This part closes the foot of a lift mast and carries the lower bearings of its ball screw. Datum: the screw's axis and the mast's end face.

- Mast above: two M4 threads 30 mm behind the axis, 16.5 to each side; its back lies at 35.
- Two angular contact bearings, 8 x 22 x 7, whose lower face lies 16 below the datum. A retainer presses on them from above, with four M3 on a 22 mm square.
- Below them an M8 lock nut, 13 across flats, is tightened with a socket.
- Motor carrier, 53 below: 55 wide, from 55 ahead to 35 behind, with a 26 mm pilot and M4 screws at (-38, ±18) and (27, -4).
- Foot plate behind: two M4, 10 to each side, 18 below.
- Thrust 280 N.
- A moving edge stops 43 ahead and 14 above; keep 25 mm clear for fingers.
- Ten a year.

Everything hangs on one axis, so I mill a single block of 6061 and bore it from both ends, clocking the second set-up on the through bore.

From above, a 22 mm seat 16 deep takes the bearings. It ends on a ring 3 mm thick with a 19.5 mm hole: 280 N on 81 mm² is 3.4 MPa. From below, a 26 mm bore lets in the socket for the lock nut, and its mouth centres the motor carrier. Both mouths are chamfered.

The block is 55 wide and 90 deep at the bottom, to match the carrier. Going straight up, its front would crowd the moving edge. It therefore slopes back from 55 mm ahead of the axis to 22 at the top, which leaves 25 mm square to the slope.

The mast's screws come from below. Their heads sink 21 mm, so screws 40 long reach 8 mm into the mast.

CAD program (CadQuery, mm):

```python
"""Bearing block."""

import cadquery as cq

PITCH = {2: 0.4, 2.5: 0.45, 3: 0.5, 4: 0.7, 5: 0.8, 6: 1, 8: 1.25}
CLEAR = {2.5: 2.9, 3: 3.4, 4: 4.5, 5: 5.5, 6: 6.6, 8: 9}
BEARINGS = {"6805": (25, 37, 7), "6803": (17, 26, 5), "6802": (15, 24, 5), "6901": (12, 24, 6), "6900": (10, 22, 6), "696": (6, 15, 5), "708": (8, 22, 7)}
LEAD_IN = 0.5
MAST_BACK = 35
MAST_END_HOLES = [(30, -16.5), (30, 16.5)]
FEET = (7, 487, 1120)
FOOT_SCREW = (10, 25)
BLOCK_FRONT = -55
BLOCK_TOP_FRONT = -22
BLOCK_HALF = 27.5
BLOCK_KNEE = -53
BLOCK_BORE = 26
THRUST_Z = -2
THRUST_SHOULDER = 19.5
MOTOR_PLATE_SCREWS = [(-38, -18), (-38, 18), (27, -4)]
RETAINER_SCREW = 11


def square(x, y):
    """Four points, x and y to each side."""
    return [(a, b) for a in (-x, x) for b in (-y, y)]


def tapped(body, plane, points, size, deep, into=-1):
    """Blind threads: the core runs three pitches further."""
    for d, depth in ((size, deep), (size - PITCH[size], deep + 3 * PITCH[size])):
        body = body.copyWorkplane(plane).pushPoints(points).circle(d / 2).cutBlind(into * depth)
    return body


FOOT_HOLES = [(y, z + up) for z in FEET for y, up in square(*FOOT_SCREW)]
RETAINER_SCREWS = square(RETAINER_SCREW, RETAINER_SCREW)
THRUST_BACK = THRUST_Z - 2 * BEARINGS["708"][2]

top = cq.Workplane("XY")
bottom = cq.Workplane("XY", origin=(0, 0, BLOCK_KNEE))
back = cq.Workplane("YZ", origin=(MAST_BACK, 0, 0))

block = (
    cq.Workplane("XZ")
    .polyline([(BLOCK_FRONT, BLOCK_KNEE), (MAST_BACK, BLOCK_KNEE), (MAST_BACK, 0), (BLOCK_TOP_FRONT, 0)])
    .close()
    .extrude(BLOCK_HALF, both=True)
)

block = (
    block.copyWorkplane(top)
    .circle(THRUST_SHOULDER / 2)
    .cutBlind(THRUST_BACK - 3)
    .copyWorkplane(top)
    .circle(BEARINGS["708"][1] / 2)
    .cutBlind(THRUST_BACK)
    .copyWorkplane(bottom)
    .circle(BLOCK_BORE / 2)
    .cutBlind(THRUST_BACK - 3 - BLOCK_KNEE)  # takes the motor plate's pilot, and a socket on the lock nut
)
block = block.faces(">Z").edges("%CIRCLE").chamfer(LEAD_IN)
block = block.faces("<Z").edges("%CIRCLE").chamfer(LEAD_IN)

block = (
    block.copyWorkplane(bottom)
    .pushPoints(MAST_END_HOLES)
    .circle(CLEAR[4] / 2)
    .cutThruAll()
    .copyWorkplane(bottom)
    .pushPoints(MAST_END_HOLES)
    .circle(7.5 / 2)
    .cutBlind(-BLOCK_KNEE - 32)
)

block = tapped(block, top, RETAINER_SCREWS, 3, 9)
block = tapped(block, bottom, MOTOR_PLATE_SCREWS, 4, 10, into=1)
block = tapped(block, back, [(y, z) for y, z in FOOT_HOLES if z < 0], 4, 8)

result = block
```
